- Hand grip on the height crank of a bench planer. The full travel takes 92 turns, so it must spin freely in the palm.
- It turns on a shoulder screw fixed in the crank's arm: shoulder 8 mm in diameter and 25 long, head 13 mm in diameter and 5.5 high.
- Datum: the arm's flat face, from which the shoulder stands up square.
- Side load from the hand: up to 100 N.
- Dusty, unheated workshop; hands may be gloved.
- The screw's head must not touch the palm.
- 4,000 a year.

A 62 mm knob fills the palm, and eight shallow flutes give gloved fingers a hold. At 4,000 a year it is injection moulded in ABS, which runs on a steel shoulder at this speed without a bush.

A solid knob would sink and cool slowly, so it is a shell with a central hub. The hub's bore starts at 8.2 mm and is 24.5 mm long, which leaves 0.5 mm of end play on the 25 mm shoulder. The mean pressure is 100 N / (8 × 24.5 mm) = 0.5 MPa.

The screw's head sits in a recess of 17 mm and ends 6.5 mm below the top, away from the palm. The outer skirt stops 10 mm above the arm, so fingers don't rub on it. Bore, recess and flutes are drafted along the axis, and a plain two-part mould opens at the skirt.

The part in CadQuery (millimetres):

```python
"""Knob."""

import math
import cadquery as cq

DRAFT = 1
KNOB_D = 62


def tan(degrees):
    return math.tan(math.radians(degrees))


r = KNOB_D / 2

# profile (radius, z)
profile = (
    cq.Sketch()
    .polygon([
        (4.1, 0.3), (6.8, 0.3), (7.3, 21), (11.3, 22), (11.8, 34), (17, 33.5), (r - 4.3, 27),
        (r - 3.8, 10), (r, 10), (r - 0.35, 30), (16, 37), (9, 37), (8.6, 24.8), (4.3, 24.8), (4.1, 0.3),
    ])
    .vertices(cq.selectors.NearestToPointSelector((r - 4.3, 27, 0)))
    .fillet(8)
    .reset()
    .vertices(cq.selectors.NearestToPointSelector((r - 0.35, 30, 0)))
    .fillet(13)
    .reset()
)
knob = cq.Workplane("XZ").placeSketch(profile).revolve(360, (0, 0, 0), (0, 1, 0))

# finger grips around the rim, widening upward by the draft
grip = cq.Solid.makeCone(11 / 2, 11 / 2 + (36 - 9) * tan(DRAFT), 36 - 9, cq.Vector(0, 0, 9))
grips = cq.Workplane("XY").polarArray(r + 4, 20, 360, 8).eachpoint(lambda loc: grip.moved(loc))

result = knob.cut(grips)
```
